- Supports the free end of a stepped pivot pin in one side of a fork, and clamps the bearing's inner ring against the pin's shoulder.
- Distances are from the bearing's middle plane, outward.
- Inner ring: bore 40, its face at 11.5 mm.
- Pin: Ø40, ends at 42 mm, with an M16 thread 28 mm deep in its end.
- Fork side: hole Ø50 from 35 to 58 mm, with a Ø72 machined face round it.
- A lip seal runs on Ø50, between 16 and 24 mm.
- Radial load 38 kN at peak. The joint must come apart for a bearing change.
- 600 a year, two per robot.

One piece has to be support, spacer and seal track at once. I turn it from 42CrMo4 and grind the outside to 50.05 mm where it sits in the fork. That gives 0.05 mm of interference. The seal's track has to pass through the fork's hole first: at 50.05 mm it would be forced through with the same interference, and could be scored lengthwise, so that the seal leaks. So I grind the nose to 49.95 mm, from its end at 11.5 mm to 34 mm, and it passes with 0.05 mm of play. From there a cone 1 mm long leads into the press fit. In the fork 38 kN spreads over 50 × 23 mm, or 33 MPa.

The nose reaches in to the inner ring at 11.5 mm. Its 40.04 mm bore slips over the pin and leaves a 5 mm wall. An M16 screw through the sleeve draws it toward the pin.

Two gaps make sure that the force ends on the ring. The bore's floor lies 1 mm beyond the pin's end, and the Ø62 collar stops 0.2 mm short of the fork. The screw's head sits in a Ø25 recess, 10 mm deep.

For a bearing change the sleeve must come out of its press fit, and the 0.2 mm behind the collar gives a puller no hold. So I thread the Ø25 recess M27 × 2, 7 mm deep; the screw's Ø24 head still passes, and its seat stays whole. An M20 thread in the Ø17.5 hole would narrow that seat from 3.25 to 2 mm. With the M16 screw out, a puller that stands on the fork draws the sleeve out by a stud in this thread.

The model, in CadQuery:

```python
"""Rod sleeve. Z = 0 is the bearing's middle plane, and outward is -Z."""

import cadquery as cq

CLEAR = {3: 3.4, 4: 4.5, 5: 5.5, 6: 6.6, 8: 9, 10: 11, 12: 13.5, 16: 17.5, 20: 22}
ROD_BEARING = (40, 80, 23)
PIN_FIT = 0.05
LUG_OUT = 58
PIN_D = 50
CHAMFER = 0.6
NOSE_D, NOSE_END = 49.95, -34  # passes through the fork's hole with play, and carries the seal; a cone leads from it into the press fit
PULLER_D, PULLER_END = 27, -59  # thread M27 x 2 for a puller's stud, in the recess of the screw's head

outside = [
    (62 / 2, -66),
    (62 / 2, -LUG_OUT - 0.2),
    ((PIN_D + PIN_FIT) / 2, -LUG_OUT - 0.2),
    ((PIN_D + PIN_FIT) / 2, NOSE_END - 1),
    (NOSE_D / 2, NOSE_END),
    (NOSE_D / 2, -11.5),
]
inside = [
    (PULLER_D / 2, -66),
    (PULLER_D / 2, PULLER_END),
    (25 / 2, PULLER_END),
    (25 / 2, -56),
    (CLEAR[16] / 2, -56),
    (CLEAR[16] / 2, -43),
    ((ROD_BEARING[0] + 0.04) / 2, -43),
    ((ROD_BEARING[0] + 0.04) / 2, -11.5),
]

sleeve = (
    cq.Workplane("XZ")
    .polyline(outside + inside[::-1])
    .close()
    .revolve(360, (0, 0, 0), (0, 1, 0))
)

# both rims of the flange, then the nose's end, then the mouth of the puller's thread
sleeve = sleeve.edges("%CIRCLE").edges(cq.selectors.RadiusNthSelector(-1)).chamfer(CHAMFER)
sleeve = sleeve.faces(">Z").edges("%CIRCLE").chamfer(CHAMFER)
sleeve = sleeve.faces("<Z").edges(cq.selectors.RadiusNthSelector(0)).chamfer(CHAMFER)

result = sleeve
```
